Background: the small gear of a right-angle gearbox turns a cutter's blade shaft at 789 rpm. It is driven by a 19-tooth straight bevel gear at 540 rpm, with crossing axes at 90°.

Stations run along the blade shaft from that crossing:
- Mating teeth: module 8.5, 22.5°, 32 mm face, profile shifted by -0.2 module; 0.3 mm of backlash.
- A washer clamps the pinion at 58 mm against a shim at 102 mm.
- The shaft has 38 splines of module 1.25 and 25°, 50 mm outside, from 59 to 84 mm, and a ground 50.78 mm land from 96 mm on.
- The housing leaves a 132 mm round space up to 78 mm, narrowing behind.
- The tooth force is 17.6 kN, in either direction, with oil splash.
- It must go on by hand, inside the housing.
- 4,000 a year.

The speeds give 19 × 540/789 = 13 teeth. Each tooth works more often than the mate's, so the +0.2 module shift, which thickens the root, belongs here. With a form factor of about 0.3, bending is 17,600 / (32 × 7.1 × 0.3) = 258 MPa. Contact is the harder load at about 1,210 MPa, so I choose carburised 16MnCr5, forged with its teeth.

The outside comes to 122 mm and leaves nearly 5 mm all round in the housing. The tips are trimmed at both ends, and the flanks are crowned to keep contact off the edges.

The spline carries the torque at about 19 MPa. Centring is left to a 50.8 mm ground bore in the last 10 mm of the 68 mm hub, which slides on the shaft's land with 0.02 mm of play. The front face overhangs the shaft's spline by 1 mm, so the washer clamps the pinion and never the shaft.

The model, in CadQuery:

```python
"""Pinion."""

import cadquery as cq
from math import acos, asin, atan, atan2, cos, hypot, pi, radians, sin, tan

SLIP = 0.4
OUT_BORE = 50.8  # the hub's ground bore
GEAR_TEETH, PINION_TEETH, MODULE, FACE_W, HUB_D = 19, 13, 8.5, 32, 68
PRESSURE_ANGLE, TIP_RELIEF = radians(22.5), 0.03
BACKLASH, CROWNING = 0.3, 0.03  # each gear takes half
SHIFT, FLANK_DEPTH, ROOT_DROP = 0.2, 0.78, 0.25  # in modules; the drop keeps the round root clear of the mate's tips
TRIM = 2.5  # flats at both ends of the tips
PINION_BLANK = _, _, PINION_BACK_S = 58, 91, 102
PILOT_DEPTH = 10
PINION_MESH = (PINION_TEETH, GEAR_TEETH, SHIFT)
CONE_DISTANCE = MODULE * hypot(GEAR_TEETH, PINION_TEETH) / 2
TOE = 1 - FACE_W / CONE_DISTANCE
PINION_SPLINE = (38, 1.25, 25, 44.4, 50, 1.9)
FLANK_PLAY = 0.12
ROOT_PLAY = 1.25


def turned(*corners):
    """Solid of revolution, from corners (radius, height) or (radius, height, fillet)."""
    body = (
        cq.Workplane("XZ")
        .polyline([corner[:2] for corner in corners])
        .close()
        .revolve(360, (0, 0, 0), (0, 1, 0))
    )
    for r, z, radius in (corner for corner in corners if len(corner) == 3):
        reach = r + 0.1
        ring = cq.selectors.BoxSelector((-reach, -reach, z - 0.1), (reach, reach, z + 0.1), boundingbox=True)
        body = body.edges(ring).fillet(radius)
    return body


def spline_flank(teeth, module, angle, inner_d, outer_d, thickness):
    """Radius and half the angle of a shaft's tooth, at its foot, its pitch circle and its tip."""
    pitch_d, angle = teeth * module, radians(angle)
    slopes = [(d / 2, acos(pitch_d * cos(angle) / d)) for d in (inner_d, pitch_d, outer_d)]
    return [(r, thickness / pitch_d + tan(angle) - angle - tan(a) + a) for r, a in slopes]


def spline_space(flank, length):
    """The space between a flank and its mirror image."""
    left, right = ([(r * cos(half), side * r * sin(half)) for r, half in flank] for side in (1, -1))
    return (
        cq.Workplane("XY")
        .moveTo(*left[0])
        .threePointArc(left[1], left[2])
        .threePointArc((flank[2][0], 0), right[2])
        .threePointArc(right[1], right[0])
        .threePointArc((flank[0][0], 0), left[0])
        .close()
        .extrude(length)
        .val()
    )


def hub_spline(teeth, module, angle, root_d, tip_d, thickness, length):
    """The broached bore that fits a shaft's spline."""
    flank = spline_flank(teeth, module, angle, root_d, tip_d + SLIP, thickness + FLANK_PLAY)
    space = spline_space(flank, length)
    spaces = cq.Workplane("XY").polarArray(0, 0, 360, teeth).eachpoint(lambda loc: space.moved(loc))
    return cq.Workplane("XY").circle((root_d + ROOT_PLAY) / 2).extrude(length).union(spaces)


def back_cone(teeth, mate):
    """The plane that touches a gear's back cone at the pitch point; its x points to the tooth's tip."""
    return cq.Plane((MODULE * teeth / 2, 0, MODULE * mate / 2), xDir=(mate, 0, -teeth), normal=(teeth, 0, mate))


def tooth_gap(teeth, mate, shift, relief=0):
    """The gap between two teeth at the heel: spherical involutes, each set back by the relief, and a round root."""
    plane, pitch = back_cone(teeth, mate), atan2(teeth, mate)
    base = asin(sin(pitch) * cos(PRESSURE_ANGLE))
    foot, tip = (pitch + atan((height + shift) * MODULE / CONE_DISTANCE) for height in (-FLANK_DEPTH, 1.1))
    width = MODULE * (pi / 2 - 2 * shift * tan(PRESSURE_ANGLE)) + BACKLASH / 2 + 2 * relief

    def involute(cone):
        return acos(cos(cone) / cos(base)) / sin(base) - acos(tan(base) / tan(cone))

    flank = []
    for rise in ((k / 6) ** 2 for k in range(7)):
        cone = foot + (tip - foot) * rise
        half = (width + 2 * TIP_RELIEF * rise ** 5) / (MODULE * teeth) + involute(cone) - involute(pitch)
        ray = cq.Vector(sin(cone) * cos(half), sin(cone) * sin(half), cos(cone))
        flank.append(plane.toLocalCoords(ray * (CONE_DISTANCE / ray.dot(plane.zDir))))

    side = cq.Edge.makeSpline(flank)
    tangent = side.tangentAt(0)
    root = flank[0] - tangent * (ROOT_DROP * MODULE)
    edges = [
        cq.Edge.makeLine(root, flank[0]),
        side,
        cq.Edge.makeLine(flank[-1], cq.Vector(2 * MODULE, 0, 0)),
    ]
    mirrored = [edge.mirror("XZ") for edge in reversed(edges)]
    bottom = cq.Edge.makeTangentArc(root, tangent * -1, cq.Vector(root.x, -root.y, root.z))
    return cq.Wire.assembleEdges([*edges, *mirrored, bottom]).moved(plane.location)


def gear_blank(teeth, mate, shift, dish, web, back):
    """Corners of a blank: dish, the flat at the toe, the flat at the heel, web and hub."""
    heel = back_cone(teeth, mate).toWorldCoords(((1 + shift) * MODULE, 0))
    toe, slope = heel * TOE, mate / teeth
    low, r = toe.z + TRIM, heel.x - TRIM
    return [(toe.x - (dish - toe.z) * slope, dish), (toe.x - TRIM * slope, low), (low * heel.x / heel.z, low),
            (r, r * heel.z / heel.x), (r, heel.z + TRIM / slope), (heel.x - (web - heel.z) * slope, web),
            (HUB_D / 2, web, 1), (HUB_D / 2, back)]


def pilot_bore(d, face, way):
    """Corners of a hub's pilot, from its face inward to the chamfered ends of its spline."""
    return [(d / 2 + 0.5, face), (d / 2, face + way * 0.5), (d / 2, face + way * PILOT_DEPTH),
            (d / 2 - 4, face + way * (PILOT_DEPTH + 4))]


def bevel_gear(mesh, corners, spline):
    """The apex of the pitch cone is the origin."""
    ends = CROWNING / 2
    gap = cq.Solid.makeLoft([tooth_gap(*mesh, relief / factor).scale(factor)
                             for factor, relief in ((TOE - 0.02, ends), ((TOE + 1) / 2, 0), (1.02, ends))])
    gaps = cq.Workplane("XY").polarArray(0, -90, 360, mesh[0]).eachpoint(lambda loc: gap.moved(loc))
    return (
        turned((0, corners[0][1]), *corners, (0, corners[-1][1]))
        .cut(gaps)
        .cut(hub_spline(*spline, CONE_DISTANCE))
    )


pilot = pilot_bore(OUT_BORE, PINION_BACK_S, -1)

result = bevel_gear(PINION_MESH, [*gear_blank(*PINION_MESH, *PINION_BLANK), *pilot], PINION_SPLINE)
```
